A splash guard over a robot's turret is bent from one 1.5 mm sheet of stainless 304. One of its open ends needs a partial wall, to keep molten splash and spray off the motor behind.

Datum: the swivel axis at the floor; y forward, z up, x toward this end.
- The bent sheet ends at x 125.5 mm. Its centre line runs up at y −170 from z 290 to 484, then slopes to y 8, z 673. The wall joins this edge permanently.
- The turret's deck is at z 333.
- A cable bracket's foot lies on the deck below, up to z 339. Its upright begins at y 3 and must stay clear, as the cable leaves there. Two M6 screw heads stand on the foot at y −63 and −83, up to z 345 and out to x 122.
- Fitters lift the guard off by hand.
- No load but its own weight and handling.
- 400 needed each year.

Flat sheet is enough here, as nothing bears on the wall. It is laser cut from the same 1.5 mm stainless 304 as the guard, so the two weld together without mixed metals, and splash has no paint to burn.

The rear and sloping edges follow the outer outline of the bent sheet. The blank therefore covers the sheet's end edge. It has no tab or stop to locate it, so it is set flush with the sheet's outside along both edges and clamped for TIG welding.

The front edge is upright at y −15, 18 mm short of the cable bracket. The lower edge is level at z 345. That leaves 6 mm over the bracket's foot and 12 mm over the deck. The foot's screw heads reach the same z 345, but end 3.5 mm short of the wall's inner face, so the guard can be lowered on without touching.

All edges are broken by 0.3 mm on both faces, because hands hold the guard there. The free corner at the lower front is rounded to a 5 mm radius in the blank, as a square point there could jab a hand even with its edges broken. There are no holes or folds.

The part in CadQuery (millimetres):

```python
"""Guard cheek."""

import cadquery as cq

BREAK = 0.3  # on cut edges that a hand meets
DECK_Z = 333
GUARD_T = 1.5
GUARD_X1 = 127
GUARD_PATH = [(-170, 290), (-170, 484), (8, 673), (195, 673), (298, 580), (298, 375)]
CHEEK_Y, CHEEK_Z = -15, DECK_Z + 12  # front and lower edges; the wall ends short of the cable
CHEEK_CORNER = 5  # radius where they meet, so that no point jabs a hand


def guard_end():
    """The wrap's outer outline, closed from its rear skirt to the cheek's front and lower edges."""
    plane = cq.Workplane("YZ", origin=(GUARD_X1 - GUARD_T, 0, 0))
    wrap = plane.polyline(GUARD_PATH).close().offset2D(GUARD_T / 2, "arc").extrude(GUARD_T)
    front = (
        plane.polyline([(-200, CHEEK_Z), (CHEEK_Y, CHEEK_Z), (CHEEK_Y, 700), (-200, 700)])
        .close()
        .extrude(GUARD_T)
        .edges("|X and >Y and <Z")
        .fillet(CHEEK_CORNER)
    )
    return wrap.intersect(front)


def make_guard_cheek():
    return guard_end().faces("|X").edges().chamfer(BREAK)


result = make_guard_cheek()
```
